Litter arrives from below in a street sweeper's air chamber and must be turned over and down into the bin. This part is the curved wall that it runs along.
- Datum: the middle of the inlet hole, on the chamber floor's top face; y runs backward.
- Inlet: 146 mm across, blowing upward.
- Outlet in the floor: 154 mm wide, y = 147 to 277.
- Two flat side plates, 160 mm apart and even about the inlet, close the passage and are welded on. The wall's feet are welded to the floor.
- Chamber roof: 150 mm over the floor. Free length: y = -300 to 320, but for the cap of a rubber mount on the floor, 20 mm across and 12 mm high, at y = 297 and 51 mm left of the inlet's middle.
- 0.6 m³/s of air with wet grit and cans 66 mm across; up to 2.5 kPa between its faces.
- 200 a year.

Grit should slide round this wall, not strike it square, so the bends are as large as the headroom allows. Even so, only grit from the front of the inlet slides on gently: what flies straight up from its middle meets the wall at 63 degrees, and from its rear edge square. One strip of stainless 304, 3 mm thick and 160 mm wide, rises in front of the inlet, bends over and comes down behind the outlet. Both bends have an inside radius of 140 mm. That leaves about 5 mm of straight at each foot and 74 mm of flat on top.

The strip's top face is at 148.5 mm, 1.5 mm under the chamber's roof. Its inner faces stand at y = -75.5 and 278.5, just outside both openings, so the floor leaves no broad ledge there.

Under the crown the passage is 160 x 145 mm, enough for a can. Pressure hardly loads it: 0.0025 x 160² / (2 x 3²) = 3.6 MPa between the side plates. The 3 mm is there for wear.

The part in CadQuery (millimetres):

```python
"""Chute. The wall that the grit runs along. x runs back, with the inlet's middle at x = 1025, y = 0; z is the height over the chamber floor."""

import cadquery as cq

FLOOR_T = 3
CHAMBER_T = 2
CHAMBER = (544, 152)
CHUTE = 160
CHUTE_Y = (948, 1305)
CHUTE_R = 140


def chute_corners(inset):
    top = CHAMBER[1] - CHAMBER_T - FLOOR_T - inset
    return [(CHUTE_Y[0] + inset, 0), (CHUTE_Y[0] + inset, top), (CHUTE_Y[1] - inset, top), (CHUTE_Y[1] - inset, 0)]


def block(inset, radius):
    """Solid block under the chute's line, with its two upper corners rounded."""
    return (
        cq.Workplane("XZ")
        .workplane(offset=-width / 2)
        .polyline(chute_corners(inset))
        .close()
        .extrude(width)
        .edges("|Y and >Z")
        .fillet(radius)
    )


thickness = FLOOR_T
width = CHUTE

result = block(-thickness / 2, CHUTE_R + thickness).cut(block(thickness / 2, CHUTE_R))
```
